A foot pedal on a saw stand unlocks the open position through this flat link. Datum: the centre of a fixed guide neck, 11.5 mm across, with 3.6 mm of width between its collar and washer.

- Locked, it holds down a 14 mm pin, centre (-48, 23), against 150 N upward (+y).
- An M8 bolt on the pedal drives it from (63.9, 28.8). Treading draws that bolt back about 15 mm in +x, which must free the pin.
- The guide neck must also stop the pedal's return under its spring.
- As the stand opens, the pin comes down from above and must push the link aside by itself, then be caught.
- Mud and sawdust. Quantity: 15,000 a year.

Everything happens in one plane, so this is a blanking: 3 mm S355, with outline, slot and hole in one stroke, then tumbled and powder coated. Painted, it still slides in the 3.6 mm width.

The slot is 12.2 mm wide, 0.35 mm clear of the neck on each side, with 17 mm between its end centres. Its rear end meets the neck when the link is home, and that stops the pedal. Treading uses 15 mm, so the other end never touches.

The nose reaches over the pin, 1.5 mm above it. Its tip reaches 12 mm past the edge of the pin that faces the guide, so 15 mm of travel clears it by about 3 mm. Its front slopes back 18 mm over 54 mm of height, so the descending pin wedges the link back.

The neck below the nose is 16 mm wide. There 150 N at a 16 mm lever gives 19 MPa in bending, so stiffness and wear set its size, not strength.

The part in FreeCAD (millimetres):

```python
"""Hook plate. Its slot's rear end stops the returning pedal. The stop pin pushes its steep nose back, and the spring slides the nose over the pin.

The guide neck's centre is at (70, 0) here, so x is 70 mm more than in the brief.
"""

from math import cos, radians, sin, sqrt
import FreeCAD as App
import Part
from FreeCAD import Vector

X = Vector(1, 0, 0)
Z = Vector(0, 0, 1)


def polar(length, angle):
    """A step in the side view, rising by angle from +x."""
    return (X * cos(radians(angle)) + Z * sin(radians(angle))) * length


TUBE = 32
R = TUBE / 2
PLATE = 3
PIVOT_HOLE = 8.5
HEIGHT = 590
RAIL_H = 15
TOP = Z * (HEIGHT - RAIL_H - R)
PIVOT_X = 268
LEG_ANGLE = 47
LEG_SPAN = 404
REAR = TOP + X * PIVOT_X
CROSSING = REAR - polar(LEG_SPAN, LEG_ANGLE)
WHEEL_LEG_ANGLE = -35
U, V = polar(1, WHEEL_LEG_ANGLE), polar(1, WHEEL_LEG_ANGLE + 90)
PEDAL_U = 138
GUIDE_U = 70
PEDAL_ANGLE = 14
PEDAL = CROSSING + U * PEDAL_U
LINK_HOLE = (19, 22)
LINK = PEDAL + polar(LINK_HOLE[0], PEDAL_ANGLE) + polar(LINK_HOLE[1], PEDAL_ANGLE + 90)
HOOK_PLATE = [(17, 31.5, 1.5), (30, 31.5, 4), (30, -12, 14), (84, -12, 10), (102, 7, 20), (149, 24, 9), (139, 43, 9),
              (80, 12, 20), (46, 12, 10), (46, 44, 10), (35, 86, 3), (22, 56, 40)]
NECK_D = 11.5
SLOT_L = 17
SLOT_PLAY = 0.35
SLOT_W = NECK_D + 2 * SLOT_PLAY


def outline(corners):
    """A closed outline of (x, y, radius) corners, each rounded by its own radius."""
    points = [Vector(x, y, 0) for x, y, _ in corners]
    arcs = []
    for i, (_, _, radius) in enumerate(corners):
        corner = points[i]
        back = (points[i - 1] - corner).normalize()
        ahead = (points[(i + 1) % len(points)] - corner).normalize()
        cos_half = sqrt((1 + back.dot(ahead)) / 2)
        sin_half = sqrt((1 - back.dot(ahead)) / 2)
        setback = radius * cos_half / sin_half
        middle = corner + (back + ahead).normalize() * (radius / sin_half - radius)
        arcs.append((corner + back * setback, middle, corner + ahead * setback))

    edges = []
    last = arcs[-1][2]
    for start, middle, end in arcs:
        edges.append(Part.LineSegment(last, start).toShape())
        edges.append(Part.Arc(start, middle, end).toShape())
        last = end
    return Part.Wire(edges)


def slot(middle, length, width):
    """A closed slot outline along x, with length between the centres of its round ends."""
    x, y, r = length / 2, width / 2, width / 2
    front_low, front_high = middle + Vector(x, -y, 0), middle + Vector(x, y, 0)
    rear_high, rear_low = middle + Vector(-x, y, 0), middle + Vector(-x, -y, 0)
    return Part.Wire([
        Part.LineSegment(rear_low, front_low).toShape(),
        Part.Arc(front_low, middle + Vector(x + r, 0, 0), front_high).toShape(),
        Part.LineSegment(front_high, rear_high).toShape(),
        Part.Arc(rear_high, middle - Vector(x + r, 0, 0), rear_low).toShape(),
    ])


LINK_UV = Vector((LINK - CROSSING).dot(U), (LINK - CROSSING).dot(V), 0)
SLOT_MIDDLE = Vector(GUIDE_U - SLOT_PLAY - SLOT_L / 2, 0, 0)

plate = Part.Face(outline(HOOK_PLATE)).extrude(Z * PLATE)
guide_slot = Part.Face(slot(SLOT_MIDDLE, SLOT_L, SLOT_W)).extrude(Z * PLATE)
link_hole = Part.makeCylinder(PIVOT_HOLE / 2, PLATE, LINK_UV)

result = plate.cut(guide_slot).cut(link_hole)
Part.show(result)
```
